We need the lower skin of a welded, 40 mm high box base for a wheeled walking trainer; 20 a year. Take the machine's centre line as x = 0, and y rearward from the lift's guide rods.

Walls 2 mm thick stand on the skin, flush with its edge. The outer ones run at x = ±400 from y = −700 to 270. The inner ones run at ±328 from −700 to −545, taper to ±352 at −497, and go on to a cross member between y = −56 and 128. Behind that they stand at ±328 again. Corners at the cross member are R30, those of the taper R20.

Four castors bolt on below at x = ±364, y = −650 and 220. Each has M8 holes 45 apart across and 73 lengthwise, and carries up to about 800 N. Under the cross member's deck, fitters must reach a resistor at (96, 10), a plug at (280, 0) and a socket at (−135, −56). Indoor use.

The skin is the lower flange of a closed box, so 2 mm of S355 matches the walls and welds to them without a change of thickness. Laser cutting gives the whole H in one piece, tapers and radii included, and cuts the sixteen 9 mm castor holes in the same run. Their pattern is then as true as the outline.

Fitters reach the parts under the deck through two openings, each 296 × 140 mm with R30 corners, centred at x = ±172, y = 36. They lie under the resistor and the plug; the socket is 22 mm past the front edge, within a finger's reach. A strip 22 mm wide stays along the front and rear walls of the cross member, and a 48 mm web joins them on the centre line. The rails keep their full skin, because the castor loads run through them. Powder coating follows after welding.

The model, in CadQuery:

```python
"""Base bottom."""

import cadquery as cq

SKIN = 2
BASE_HALF = 400
BASE_FRONT = -700
BASE_REAR = 270
RAIL_END, RAIL_WAIST, TAPER_Y, TAPER_LONG = 72, 48, -545, 48
CROSS_FRONT, CROSS_REAR, CROSS_R, TAPER_R = -56, 128, 30, 20
CASTOR_X, CASTOR_YS, CASTOR_HOLES = BASE_HALF - RAIL_END / 2, (BASE_FRONT + 50, BASE_REAR - 50), (45, 73)  # 92 x 64 castor plate
CLEAR = {3: 3.4, 4: 4.5, 5: 5.5, 6: 6.6, 8: 9, 10: 11}
SIDES = (1, -1)


def grid(size, at=(0, 0)):
    return [(at[0] + i * size[0] / 2, at[1] + j * size[1] / 2) for i in (-1, 1) for j in (-1, 1)]


def both_sides(corners):
    return [*corners, *[(-x, y) for x, y in reversed(corners)]]


END_X, WAIST_X = BASE_HALF - RAIL_END, BASE_HALF - RAIL_WAIST
CROSS_Y = (CROSS_FRONT + CROSS_REAR) / 2
CASTORS = [(s * CASTOR_X, y) for y in CASTOR_YS for s in SIDES]
CASTOR_BOLTS = [p for at in CASTORS for p in grid(CASTOR_HOLES, at)]


def inner_corners(front, rear):
    """The corners between the rails, from front to rear."""
    return cq.selectors.BoxSelector((-WAIST_X - 1, front - 1, -1), (WAIST_X + 1, rear + 1, SKIN + 1))


def base_plate():
    return (
        cq.Workplane("XY")
        .polyline(both_sides([(WAIST_X, CROSS_FRONT), (WAIST_X, TAPER_Y + TAPER_LONG), (END_X, TAPER_Y), (END_X, BASE_FRONT),
                              (BASE_HALF, BASE_FRONT), (BASE_HALF, BASE_REAR), (END_X, BASE_REAR), (END_X, CROSS_REAR)]))
        .close()
        .extrude(SKIN)
        .edges("|Z").edges(inner_corners(CROSS_FRONT, CROSS_REAR)).fillet(CROSS_R)
        .edges("|Z").edges(inner_corners(TAPER_Y, TAPER_Y + TAPER_LONG)).fillet(TAPER_R)
    )


# hand holes under the deck
hand_holes = (
    cq.Workplane("XY")
    .pushPoints([(s * 172, CROSS_Y) for s in SIDES])
    .rect(296, 140)
    .extrude(SKIN)
    .edges("|Z").fillet(30)
)

result = (
    base_plate()
    .faces(">Z").workplane(origin=(0, 0, SKIN))
    .pushPoints(CASTOR_BOLTS)
    .hole(CLEAR[8])
    .cut(hand_holes)
)
```
